- First reduction in a toy bird's drive: 16 to 1, from a small motor at 6,500 rpm.
- Motor shaft: 2 mm, knurled, ending 9.5 mm from the motor's face. A boss takes up the first 1.6 mm.
- Wheel: acetal, 16 straight teeth of module 0.5 and 20 degrees, 2.5 mm wide. Its axis crosses at 6.5 mm from the shaft's, 6.5 mm from the motor's face.
- The motor gives 2 mN·m at stall. Even without losses, that is no more than 8 N on the wheel's teeth.
- The train should hold still when a child pushes the bird's wings with the power off.
- Light grease, indoors, runs of about 15 seconds.
- Must go on the shaft without glue or a screw.
- Yearly need: 60,000.

Sixteen teeth and 16 to 1 mean a single thread. The wheel's pitch diameter is 8 mm, so a shaft distance of 6.5 mm leaves 5 mm for the worm. The lead of 1.57 mm then climbs at only 5.7 degrees, and friction should hold the train when it is pushed from the wheel's side.

The worm is moulded in PA6, which runs better on an acetal wheel than acetal would. The bore is 1.95 mm for a press fit, and the shaft's knurl bites into it to carry the torque. Between the bore and the thread's root, at 3.75 mm, a wall of 0.9 mm remains. A chamfer starts the shaft.

The worm starts 2.2 mm from the motor's face, 0.6 mm clear of the boss. At 8 mm long it passes the shaft's end by 0.7 mm, which leaves 7.3 mm of the bore on the shaft, and four turns of thread cover the wheel's contact. The thread is 0.14 mm thinner than half the lead, which gives backlash for moulding scatter. The mould parts through the axis, so the thread's ends are cut square on that plane instead of running out in thin edges.

CAD program (CadQuery, mm):

```python
"""Worm. One right-hand thread, whose ends are cut square on the mould's parting.
z = 0 is the chamfered end, 2.2 mm from the motor's face, and z points away from the motor."""

import math
import cadquery as cq

MODULE = 0.5
WORM_PITCH_D = 5
WORM_L = 8
WORM_TURNS = 4
WORM_LEAD, WORM_BACKLASH, WORM_BORE = math.pi * MODULE, 0.14, 1.95  # pressed on the knurl of the 2 mm shaft
THREAD_Z = (WORM_L - WORM_TURNS * WORM_LEAD) / 2


def tan(degrees):
    return math.tan(math.radians(degrees))


pitch, root = WORM_PITCH_D / 2, WORM_PITCH_D / 2 - 1.25 * MODULE
half = lambda r: (WORM_LEAD / 2 - WORM_BACKLASH) / 2 - (r - pitch) * tan(20)

core = (
    cq.Workplane(cq.Plane((0, 0, 0), (0.6, 0.8, 0), (0, 0, 1)))
    .circle(root)
    .circle(WORM_BORE / 2)
    .extrude(WORM_L)
    .faces("<Z")
    .edges(cq.selectors.RadiusNthSelector(0))
    .chamfer(0.3)
)

helix = cq.Wire.makeHelix(WORM_LEAD, WORM_TURNS * WORM_LEAD, pitch, cq.Vector(0, 0, THREAD_Z)).rotate(
    cq.Vector(0, 0, 0), cq.Vector(0, 0, 1), 90
)
thread = (
    cq.Workplane("YZ")
    .polyline([(r, THREAD_Z + side * half(r)) for r, side in ((root - 0.2, -1), (pitch + MODULE, -1), (pitch + MODULE, 1), (root - 0.2, 1))])
    .close()
    .sweep(helix, isFrenet=True)
)

result = core.union(thread)
```
